Each of a power module's three screw terminals (600,000 a year) brings up to 142 A rms from a copper pad on ceramic up to an M5 screw. Taking the pad's top on the screw's axis as datum, the landing area lies 3 to 7.5 mm to one side, the cable's seat must be at 29.2 mm, and a loose nut below it has its top at 28.1 mm; the way up is a slot of 10.4 x 1.4 mm in the cover, centred 7 mm off the axis on that same side. The cover goes on before the nut, so the way to the nut must be open until then, and two ribs under the cover, 4 mm apart, end at 15.5 mm height, 3.3 to 6.3 mm off the axis, ready to take a 50 N upward cable pull that the joint on the pad must not feel, nor may heat movement strain it.

A flat strap that stands upright through the cover and is folded over the nut afterwards meets the order of fitting. It is stamped and bent in copper ETP, 10 x 1 mm, and nickel plated; 142 A in 10 mm² is 14 A/mm², and 27 A/mm² over the fold's short windows.

- **Foot:** soldered to the pad, with its toe 3.5 mm off the axis.
- **Bow:** the strap swings in to 0.5 mm off the axis and back, which lets it give under heat movement.
- **Knee:** its top at 15.5 mm meets the cover's ribs, so an upward pull stops there.
- **Head:** the underside is 0.1 mm above the nut. An oblong eye, 5.8 x 6.4 mm, takes up the fold's scatter.
- **Fold:** two 2.4 mm windows leave 5.2 mm of width, so folding strains the solder less.

The fold is the weak spot. With a head free to tilt, 50 N x 7 mm gives 404 MPa and it sets; held flat by the cable's lug, half that. Inner bends are 1 mm. All but the fold are made before plating; the fold comes after it and stretches the outer skin by 0.5/1.5 = 33%. Bright nickel stands a few percent and ductile nickel seldom 30%, so it will crack along the outside of the fold and bare some copper there, though not on the cable's seat. The plating must be dull, ductile nickel, which keeps the cracks fine.

The model, in OpenSCAD:

```openscad
// Power terminal.

$fn = 96;
eps = 0.01;

PROUD = 0.25;  // the module's cooling face stands so far below its housing's feet, from which LID_H and STRAP_H count
LID_H = 28.5;
KEEPER_DEPTH = 12;
STRAP_W = 10;
STRAP_T = 1;
STRAP_R = 1;
STRAP_H = 30.2;
LEG_Y = 7;
TIP_Y = 6.4;
TIP_R = 9;
EYE_W = 5.8;
EYE_L = 6.4;
WINDOW_W = 2.4;
WINDOW_PITCH = 3.7;
WINDOW_REACH = 2.1;
HEEL_Y = 7.5;
TOE_Y = 3.5;
BOW_Y = 0.5;  // the bow between toe and knee takes up heat movement and the housing's flex
BOW_Z = 5;
CERAMIC_T = 0.63;
FOIL_T = 0.3;
CERAMIC_Z = FOIL_T + CERAMIC_T;
ISLAND_Z = CERAMIC_Z + FOIL_T;
STRAP_RISE = PROUD + STRAP_H - ISLAND_Z;
KNEE_Z = PROUD + LID_H - KEEPER_DEPTH - ISLAND_Z - STRAP_T / 2;
STRAP_PATH = [
    [-TOE_Y, STRAP_T / 2], [-HEEL_Y, STRAP_T / 2],
    [-HEEL_Y, BOW_Z], [-BOW_Y, BOW_Z], [-BOW_Y, KNEE_Z], [-LEG_Y, KNEE_Z],
    [-LEG_Y, STRAP_RISE - STRAP_T / 2], [TIP_Y, STRAP_RISE - STRAP_T / 2]
];

function unit(v) = v / norm(v);
function left(v) = [-v[1], v[0]];
function reversed(list) = [for (i = [len(list) - 1 : -1 : 0]) list[i]];

// One side of a strip with right-angled bends, at a distance to the left of its centre line
function strip_side(path, distance, radius) =
    let (n = len(path), steps = $fn / 4)
    [
        path[0] + distance * left(unit(path[1] - path[0])),
        for (i = [1 : n - 2])
            let (
                d0 = unit(path[i] - path[i - 1]),
                d1 = unit(path[i + 1] - path[i]),
                centre = path[i] + radius * (d1 - d0),
                r = radius - sign(cross(d0, d1)) * distance
            )
            for (k = [0 : steps])
                let (a = 90 * k / steps)
                centre + r * (sin(a) * d0 - cos(a) * d1),
        path[n - 1] + distance * left(unit(path[n - 1] - path[n - 2]))
    ];

// Side view of a strip that is bent along a centre line.
module strip_section(path, thickness, radius) {
    r = radius + thickness / 2;
    polygon(concat(
        strip_side(path, thickness / 2, r),
        reversed(strip_side(path, -thickness / 2, r))
    ));
}

// Slot along y, measured over its round ends
module slot(length, width) {
    hull()
        for (side = [-1, 1])
            translate([0, side * (length - width) / 2])
                circle(d = width);
}

// Two windows that run round the strap's fold and soften it.
module fold_windows() {
    fold = [0, -LEG_Y - STRAP_T / 2, STRAP_RISE];
    intersection_for (angle = [0, 90])
        translate(fold)
            rotate([angle, 0, 0])
                translate([0, 0, -WINDOW_W])
                    linear_extrude(WINDOW_W + eps)
                        for (side = [-1, 1])
                            translate([side * WINDOW_PITCH / 2, 0])
                                slot(2 * WINDOW_REACH, WINDOW_W);
}

module power_terminal() {
    difference() {
        // Rounded tip, and the oblong eye for an M5 screw
        intersection() {
            rotate([90, 0, 90])
                linear_extrude(STRAP_W, center = true)
                    strip_section(STRAP_PATH, STRAP_T, STRAP_R);
            translate([0, TIP_Y - TIP_R, -eps])
                cylinder(r = TIP_R, h = STRAP_RISE + 2 * eps);
        }
        translate([0, 0, STRAP_RISE - STRAP_T - eps])
            linear_extrude(STRAP_T + 2 * eps)
                slot(EYE_L, EYE_W);
        fold_windows();
    }
}

power_terminal();
```
